- Front half of a tilting camera housing under a toy quadcopter's nose.
- Datum: tilt axis along x; lens toward −y, z up, mm.
- Camera module: 5 × 5 × 2.6, front face at y −1.6. Its lens, 4.2 across, reaches y −3.45 and needs protection from knocks.
- Two hanger legs, inner faces at x ±6.8 and 1.15 thick, have slots 1.8 wide for the tilt axis. Pips on them press on the housing's sides, 1.35 in front of and behind the axis.
- Stops above, between x 3.4 and 6.3 on both sides, touch the housing at z 3.57 when level. It turns 45° lens-down, set by finger.
- A rear half closes it at y 1.8.
- 200,000 a year.

The pins must be part of the housing, because separate ones this small would be hard to fit. I mould it in ABS along the lens axis, with the parting through the pins, so they need no slides.

The pins are 1.65 mm across for the 1.8 mm slots, and reach x ±8.2, just through the legs. The box is 13.4 mm wide, so the pips bear on flat sides. It is 7.1 mm high, which brings its top up to the stops.

A round boss of 9.2 mm surrounds the lens. It rises above the box only between the stops: at x 3.4 it has fallen to z 3.1. In front of it a 6.6 mm ring ends at y −3.6, 0.15 mm ahead of the lens.

Inside, two ribs 5.15 mm apart locate the module sideways. Walls are 1 mm, except where the boss bulges above and below the box: there they reach 4.6 − 2.55 = 2.05 mm. These two spots set the cooling time and may sink a little. Neither the stops nor the pips bear on them, so I accept that.

The part in CadQuery (millimetres):

```python
"""Camera front."""

import math
import cadquery as cq

WALL = 1  # all ABS mouldings
DRAFT = 0.6
PLAY = 0.15  # more than the 0.1 that mouldings vary by
CAMERA_W = 13.4
CAMERA_H = 7.1
CAMERA_FACE = -2.6
CAMERA_SEAM = 1.8
BARREL_R, BEZEL_R, BEZEL_Y, LENS_D = 4.6, 3.3, -3.6, 4.2
MODULE = 5
HANGER_SLOT = 1.8
TRUNNION_D, TRUNNION_END = HANGER_SLOT - PLAY, 8.2


def toward_face(y):
    """A workplane at y that extrudes toward -y."""
    return cq.Workplane("XZ", origin=(0, y, 0))


def toward_seam(y):
    """A workplane at y that extrudes toward +y."""
    return cq.Workplane(cq.Plane(origin=(0, y, 0), xDir=(1, 0, 0), normal=(0, 1, 0)))


def make_camera_front():
    floor = CAMERA_FACE + WALL
    front = (
        toward_face(0).rect(CAMERA_W, CAMERA_H).extrude(-CAMERA_FACE, taper=DRAFT)
        .union(toward_face(0).circle(BARREL_R).extrude(-CAMERA_FACE, taper=DRAFT))
        .union(toward_seam(0).rect(CAMERA_W, CAMERA_H).extrude(CAMERA_SEAM, taper=DRAFT))
        .union(toward_seam(0).circle(BARREL_R).extrude(CAMERA_SEAM, taper=DRAFT))
        .union(toward_face(CAMERA_FACE).circle(BEZEL_R).extrude(CAMERA_FACE - BEZEL_Y, taper=3))
    )
    trunnions = (
        cq.Workplane("YZ", origin=(-TRUNNION_END, 0, 0))
        .circle(TRUNNION_D / 2)
        .extrude(2 * TRUNNION_END)
        .faces("<X or >X")
        .edges()
        .chamfer(0.3)
    )
    front = front.union(trunnions)

    # the pocket is WALL inside the section at the floor and widens to the seam
    depth = CAMERA_SEAM - floor
    inset = WALL - depth * math.tan(math.radians(DRAFT))
    pocket = (
        toward_face(CAMERA_SEAM)
        .rect(CAMERA_W - 2 * inset, CAMERA_H - 2 * inset)
        .extrude(depth, taper=DRAFT)
    )
    front = front.cut(pocket)

    rib_x = (MODULE + PLAY + WALL) / 2
    for x in (rib_x, -rib_x):  # ribs that locate the module
        rib = toward_seam(floor).center(x, 0).rect(WALL, CAMERA_H - 2 * 0.3).extrude(-floor, taper=DRAFT)
        front = front.union(rib)

    return front.cut(toward_face(floor).circle((LENS_D + PLAY) / 2).extrude(floor - BEZEL_Y))


result = make_camera_front()
```
